Each leg of a mobile pipe stand ends in an upright holder for a bought caster.

Datum: the top of the caster's disc, on the stem's axis.
- Stem: 34.9 mm in diameter and 101.6 mm tall, with 12.7 mm cross holes at 50.8 and 63.5 mm, at right angles to each other.
- The disc is 97 mm across and takes the upright load: 6.3 kN at worst.
- The wheel trails the stem by 61 mm, so the stem also tries to tilt in its holder.
- A 7/16 in (11.1 mm) bolt keeps the stem from turning or dropping out.
- The leg is 25.4 mm wide and is fixed on for good from 27 to 103 mm up. Bolt head and nut must stay clear of it.
- Casters must be replaceable in the field. 5,000 holders a year.

A plain length of drawn tube does the job: 44.45 mm outside with a 4 mm wall, in S355, which welds to the leg. Its 36.45 mm bore leaves 1.5 mm of play for the stem, so a new caster slides in after the welding and painting. The bore is masked from powder.

The lower rim stands on the caster's disc and carries the load: 6,300 N / 508 mm² = 12 MPa on average. The bolt therefore carries none of it. The wheel's trail puts the load on one side of the rim and adds a moment of 6,300 N × 61 mm = 384 N·m. If the tube below the leg took all of that, it would bend at 384,000 N·mm / 4,720 mm³ = 81 MPa. With the 12 MPa that makes 93 MPa, about a quarter of S355's yield.

At 114 mm the tube covers the whole stem, which gives the longest hold against tilting, and reaches past the leg's weld at both ends. One 11.5 mm hole is drilled through both walls at 63.5 mm, to use the stem's upper hole. It runs square to the leg, so the bolt's ends come out at its sides. The drill jig locates on the lower rim, because the hole's height above the disc is what matters.

The part in FreeCAD (millimetres):

```python
"""Socket."""

import FreeCAD as App
import Part
from FreeCAD import Vector

INCH = 25.4
STEM_HOLE_HIGH = 2.5 * INCH
SOCKET_D, SOCKET_WALL, SOCKET_L, SOCKET_HOLE = 1.75 * INCH, 4, 114, 11.5  # drawn tube; takes the 1-3/8 in scaffold stem and a 7/16 in bolt

bolt_hole = Part.makeCylinder(
    SOCKET_HOLE / 2, 2 * SOCKET_D, Vector(0, -SOCKET_D, STEM_HOLE_HIGH), Vector(0, 1, 0)
)

socket = Part.makeCylinder(SOCKET_D / 2, SOCKET_L)
socket = socket.cut(Part.makeCylinder(SOCKET_D / 2 - SOCKET_WALL, SOCKET_L))
socket = socket.cut(bolt_hole)

result = socket
Part.show(result)
```
